Design the see-through door of an outdoor IP66 wall box, 50,000 a year, closing on a 200 x 300 mm rim with 10 mm corners. From the joint plane, the rim sends forward a 1.4 mm sealing rib, 2.4 mm high and 5.75 mm inside the outline, and a weather lip, 2.2 mm high, 1.4 to 2.8 mm inside it; a foam bead 6 mm high, cured in the door, must meet the rib, and switch handles reach 16 mm forward. Two latch hooks, 92 mm either side of centre on one long side, each pull with up to 150 N on a line 9.8 mm forward of the joint and 3 mm outside the rim; opposite them two hinge leaves, up to 27 mm long, slide onto pairs of 7 mm T-rails 27 mm apart and snap in, each with a barb 10 mm wide and 0.8 mm deep, its back 1.8 mm forward of the joint. A 6 mm shackle must lock door to box through the eye in the box's tab, which lies midway between the latches, reaches 7 mm out from the face of the rim and is 8.5 mm long.

Clear polycarbonate gives the view and is tough enough for hooks and snaps; outdoors it must be a UV-stabilised grade, or it yellows and turns brittle. It is injection moulded in a polished tool with a straight pull.

A tray 35 mm deep with 3.5 mm walls clears the handles, stiffens the window and lets the hinge rails run 14.5 mm beyond the flange. The groove is 5.5 mm wide with its floor 6 mm from the joint plane, so the bead fills it and the rib, as drawn, sinks in 40%. At the middle of the short sides, where the shells give most, 29% is left when new and 20 to 24% after creep; the foam seals from 20%, so there is little to spare. Outside the groove a rebate takes the weather lip, behind a 1 mm skirt. The rebate's floor stands 0.5 mm off the lip and stops the foam from being crushed.

Each hook bears on a ledge with a round ridge of 1.2 mm radius, 28 mm long, so it can turn as the latch closes. The notches for the hinge snaps pass through the skirt, outside the seal.

The model, in build123d:

```python
"""Cover: x runs forward from the joint plane, y toward the hinges and z along the box, from the middle of the rim.

Rails, notches and ledges are drawn with y running outward from the face of the rim. So is RIDGE, which alone counts x backward from the joint, as the box does.
"""

from math import radians, tan
from build123d import *

LENGTH = 300
WIDTH = 200
COVER_DEPTH = 35
CORNER, RIM_DEPTH, JOINT_GAP, EDGE = 10, 9, 0.5, 0.6
DRAFT = 0.6
COVER_DRAFT = 2
COVER_INSET, COVER_CORNER, COVER_EDGE = 6.5, 5, 3.5
TAB_ROOT, TAB_TIP, TAB_REACH, TAB_THICK, TAB_CORNER = 25, 21, 10.5, 4.5, 2.5
EYE_LENGTH, EYE_WIDTH = 8.5, 7
SHELL_WALL = 3.5
WALL = 3
LIP = 2
COVER_ROOM_CORNER = 2.5
ROOM_EDGE = 1.2
GROOVE_FLOOR = RIM_DEPTH - WALL
GROOVE_WIDTH = 5.5
SEAL_EDGE = 0.6
SKIRT, LAP_HEIGHT, LAP_ANGLE = 1, 2.2, 12  # the cover's skirt laps over a weather lip on the rim, which breaks a jet before the seal
FITTING_Z = 92
PLAY = 0.2
RAIL_STEM, RAIL_HEAD, RAIL_PITCH, RAIL_FILLET, RAIL_LEAD = 3, 7, 27, 0.4, 0.5  # T-rails
RAIL_ROOT = -8
RAIL_UNDER = -2.5
RAIL_TOP = -0.5
COVER_RAIL = 23.5
SLOT_DRAFT = 1.2
BARB_BACK = 1.8
BARB = 0.8
BARB_HOOK = 15
NOTCH_WIDTH = 12
RIDGE = (-9.8, 3)
RIDGE_RADIUS = 1.2
RIDGE_LENGTH = 28
LATCHES = [Pos(0, -WIDTH / 2, z) * Rot(180, 0, 0) for z in (FITTING_Z, -FITTING_Z)]
HINGES = [Pos(0, WIDTH / 2, z) for z in (FITTING_Z, -FITTING_Z)]
LEAF_RAILS = [Pos(0, 0, z) for z in (RAIL_PITCH / 2, -RAIL_PITCH / 2)]
HINGE_RAILS = [hinge * side for hinge in HINGES for side in LEAF_RAILS]


def tub(inset, start, end, taper=DRAFT, corner=None, edge=0):
    """The outline of the rim, drawn in by inset and narrowing from x = start to x = end."""
    with BuildPart() as block:
        with BuildSketch(Plane.YZ.offset(start)):
            Rectangle(WIDTH - 2 * inset, LENGTH - 2 * inset)
        extrude(amount=end - start)
        draft(faces().filter_by(Plane.YZ, reverse=True), Plane((start, 0, 0), z_dir=(end - start, 0, 0)), taper)
        fillet(edges().group_by(Axis.X)[1], corner or CORNER - inset)
        if edge:
            fillet(faces().sort_by(Axis.X)[-1 if end > start else 0].edges(), edge)
    return block.part


def seal_ring(width, start, end):
    """A drafted ring on the line of the seal, rounded at x = end."""
    line = WALL + GROOVE_WIDTH / 2
    with BuildPart() as ring:
        add(tub(line - width / 2, start, end))
        add(tub(line + width / 2, start, end, -DRAFT), mode=Mode.SUBTRACT)
        fillet(faces().sort_by(Axis.X)[-1 if end > start else 0].edges(), SEAL_EDGE)
    return ring.part


def lap_ring(outer, inner, start, end):
    """A ring of the lap joint between two insets; its outer flank leans, so that the door swings clear and centres itself."""
    with BuildPart() as ring:
        add(tub(outer, start, end, LAP_ANGLE, edge=EDGE / 2))
        add(tub(inner, start, end, -DRAFT), mode=Mode.SUBTRACT)
    return ring.part


def bar(section, width, knuckle=None, pull=None, edge=0):
    """A section and its knuckle (centre, radius) drawn out along z; its ends are drafted from the plane pull, or rounded by edge."""
    with BuildPart() as block:
        with BuildSketch():
            with BuildLine():
                FilletPolyline([c[:2] for c in section], radius=[c[2] for c in section], close=True)
            make_face()
            if knuckle:
                with Locations(knuckle[0]):
                    Circle(knuckle[1])
        extrude(amount=width / 2, both=True)
        ends = faces().filter_by(Plane.XY)
        if pull:
            draft(ends, pull, DRAFT)
        if edge:
            fillet(ends.edges(), edge)
    return block.part


def rail(length, play=0):
    """The T-rail that a hinge leaf slides onto, with a lead-in; with play, the slot that takes it."""
    end = Plane.YZ.offset(length)
    with BuildPart() as tee:
        with BuildSketch(end):
            with Locations((RAIL_ROOT, 0)):
                Rectangle(RAIL_UNDER - RAIL_ROOT, RAIL_STEM + 2 * play, align=(Align.MIN, Align.CENTER))
            with Locations((RAIL_UNDER, 0)):
                Rectangle(RAIL_TOP - RAIL_UNDER + play, RAIL_HEAD + 2 * play, align=(Align.MIN, Align.CENTER))
        extrude(amount=JOINT_GAP - length)
        draft(faces().filter_by(Plane.YZ, reverse=True), end, DRAFT)
        if play:
            draft(faces().sort_by(Axis.Y).filter_by(lambda face: face.normal_at().Y < -0.9)[1:], end, SLOT_DRAFT)
        fillet(edges().sort_by_distance((length / 2, RAIL_UNDER, 0))[:2], RAIL_FILLET)
        if not play:
            chamfer(faces().sort_by(Axis.X)[-1].edges(), RAIL_LEAD)
    return tee.part


def rim_notch(depth=BARB + PLAY):
    """Takes a barb, and is undercut like it; it lies in the flange's edge at the joint, outside the seal."""
    x, lean = BARB_BACK + PLAY, tan(radians(BARB_HOOK))
    return bar([(-1, -depth, 0), (x + depth * lean, -depth, 0), (x - lean, 1, 0), (-1, 1, 0)], NOTCH_WIDTH)


def padlock_tab(start):
    """A tab between the latches; its eye takes a 6 mm shackle."""
    with BuildPart() as tab:
        with BuildSketch(Plane.YZ.offset(start)):
            with Locations((-WIDTH / 2, 0)):
                Polygon((1, -TAB_ROOT / 2), (1, TAB_ROOT / 2), (-TAB_REACH, TAB_TIP / 2), (-TAB_REACH, -TAB_TIP / 2), align=None)
            fillet(vertices().group_by(Axis.X)[0], TAB_CORNER)
            with Locations((-WIDTH / 2 - EYE_WIDTH / 2, 0)):
                RectangleRounded(EYE_WIDTH, EYE_LENGTH, TAB_CORNER, mode=Mode.SUBTRACT)
        extrude(amount=TAB_THICK, taper=DRAFT)
        fillet(faces().sort_by(Axis.X)[-1].outer_wire().edges(), EDGE)
    return tab.part


def cover_ledge():
    """What the hook pulls on: a ledge with a round ridge along its edge"""
    x, y = -RIDGE[0], RIDGE[1]
    section = [(GROOVE_FLOOR, -1, 0), (RIM_DEPTH, -1, 0), (RIM_DEPTH, y - RIDGE_RADIUS, 0), (x, y - RIDGE_RADIUS, 0),
               (x, y + RIDGE_RADIUS, 0), (GROOVE_FLOOR, y + RIDGE_RADIUS + 0.05, 0)]
    return bar(section, RIDGE_LENGTH, ((x, y), RIDGE_RADIUS), Plane.YZ)


def skirt_notch():
    """In the cover the notch goes right through the skirt; the leaf shields it."""
    return rim_notch(SKIRT + JOINT_GAP)


def cover_channel():
    """The gasket's groove, and the rebate for the weather lip, whose floor is the stop that saves the gasket from crushing."""
    return seal_ring(GROOVE_WIDTH, 0, GROOVE_FLOOR) + lap_ring(SKIRT, WALL + LIP, JOINT_GAP, JOINT_GAP + LAP_HEIGHT)


with BuildPart() as cover:
    # Flange and window
    add(tub(0, JOINT_GAP, RIM_DEPTH, edge=EDGE))
    add(tub(COVER_INSET, JOINT_GAP, COVER_DEPTH, COVER_DRAFT, COVER_CORNER, COVER_EDGE))
    fillet(faces().filter_by(Plane.YZ).sort_by(Axis.X)[1].inner_wires()[0].edges(), EDGE)
    add(padlock_tab(JOINT_GAP))
    # Ledges under the hooks, rails and notches under the leaves
    with Locations(*LATCHES):
        add(cover_ledge())
    with Locations(*HINGE_RAILS):
        add(rail(COVER_RAIL))
    with Locations(*HINGES):
        add(skirt_notch(), mode=Mode.SUBTRACT)
    add(tub(COVER_INSET + SHELL_WALL, JOINT_GAP, COVER_DEPTH - SHELL_WALL, COVER_DRAFT, COVER_ROOM_CORNER, ROOM_EDGE), mode=Mode.SUBTRACT)
    add(cover_channel(), mode=Mode.SUBTRACT)

result = cover.part
```
